Behind a small motor's stator, a ring-shaped circuit board joins the coils at 200 V, and this cap must shut its pins off from the earthed frame, the tie bolts, the leads and brake dust. From the board's rear face and the motor's axis: the board is 33.4 mm across and 0.8 mm thick with a 19.6 mm hole; 24 pins at 15.8 mm radius stand 0.4 mm proud, with bare wire round them down to 1.5 mm in front; the frame's bore is 35 mm; four 2.5 mm bolts on a 35 mm circle, 30° either side of upright, pass board notches of 2.1 mm radius. Three leads are soldered 11 mm above the axis, from 1.6 mm left to 4.4 mm right; 1.6 mm leads cross behind the cap, before a brake plate at 3.3 mm with screw heads at 2 mm; it is about 100 °C there, and 50,000 are needed yearly.

There is almost no room to the frame, so this is a thin moulded shell in flame-retardant PA6, bonded to the board.

- **Skirt:** 34.9 mm across outside and 0.65 mm thick, it passes between board and frame with 0.1 mm inside and 0.05 mm outside. It reaches 2.5 mm forward, past the wire on the pins.
- **Bolts:** the same wall curves round each bolt at 1.35 mm radius, 0.1 mm clear of it.
- **Roof:** 0.5 mm of room clears the pins, and 0.8 mm of plastic covers them. The cap ends 1.3 mm behind the board, which leaves 2 mm for the 1.6 mm leads before the plate.
- **Inner edge:** a rim round the 19.6 mm hole rests on the board and closes that side; where the window breaks it, the window's own rim carries on.
- **Window:** 9.2 mm wide and reaching 13.7 mm above the axis, it bares the three soldered joints but stops short of the pins. A rim 0.65 mm thick runs down to the board along its top and sides; without it, brake dust would pass through the 0.5 mm gap between roof and board to the pins, the nearest only 1.2 mm in. The window's corners are rounded to 2 mm, which leaves 0.5 mm between the rim and that pin; rounded to 0.8 mm, they would put the rim 0.1 mm from it, in its solder. The joints themselves would lie bare at 200 V, so once the leads are soldered, a non-running insulating epoxy covers all three, kept under 2 mm high to clear the brake.

The model, in CadQuery:

```python
"""Terminal cap. It stands on the connection board, and shuts the coils' pins off from frame, tie bolts, leads and the brake's dust."""

import math
import cadquery as cq

BOLT_R = 17.5
BOLT_ANGLES = (60, 120, 240, 300)
WALL = 0.8
LINK_BOARD_HOLE = 19.6
BOLT_NOTCH_R = 2.1
TERMINAL_CAP_R, TERMINAL_CAP_WALL, TERMINAL_CAP_L, PIN_ROOM = 17.45, 0.65, 2.5, 0.5
LEAD_WINDOW, LEAD_WINDOW_TOP, LEAD_WINDOW_ROUND = (-3.2, 6), 13.7, 2


def polar(radius, angle):
    return radius * math.cos(math.radians(angle)), radius * math.sin(math.radians(angle))


def spots(radius, angles):
    return [polar(radius, a) for a in angles]


def terminal_cap_outline(inset):
    return (
        cq.Sketch()
        .circle(TERMINAL_CAP_R - inset)
        .push(spots(BOLT_R, BOLT_ANGLES))
        .circle(BOLT_NOTCH_R - 0.1 - TERMINAL_CAP_WALL + inset, mode="s")
        .reset()
        .clean()
    )


def lead_window(margin, height):
    return (
        cq.Workplane("XY")
        .center(sum(LEAD_WINDOW) / 2, LEAD_WINDOW_TOP - 4)
        .rect(LEAD_WINDOW[1] - LEAD_WINDOW[0] + 2 * margin, 8 + 2 * margin)
        .extrude(height)
        .edges("|Z")
        .fillet(LEAD_WINDOW_ROUND + margin)
    )


base = cq.Workplane("XY", origin=(0, 0, -TERMINAL_CAP_L))
cap = base.placeSketch(terminal_cap_outline(0)).extrude(TERMINAL_CAP_L + PIN_ROOM + WALL, taper=0.5)
cap = cap.cut(base.placeSketch(terminal_cap_outline(TERMINAL_CAP_WALL)).extrude(TERMINAL_CAP_L + PIN_ROOM, combine=False))
cap = cap.union(cq.Workplane("XY").circle(LINK_BOARD_HOLE / 2 + WALL).extrude(PIN_ROOM))
# the window's rim keeps dust from the pins; epoxy covers the soldered joints inside it
cap = cap.union(lead_window(TERMINAL_CAP_WALL, PIN_ROOM))
opening = cq.Workplane("XY").circle(LINK_BOARD_HOLE / 2).extrude(PIN_ROOM + WALL)
cap = cap.cut(opening.union(lead_window(0, PIN_ROOM + WALL)))

result = cap
```
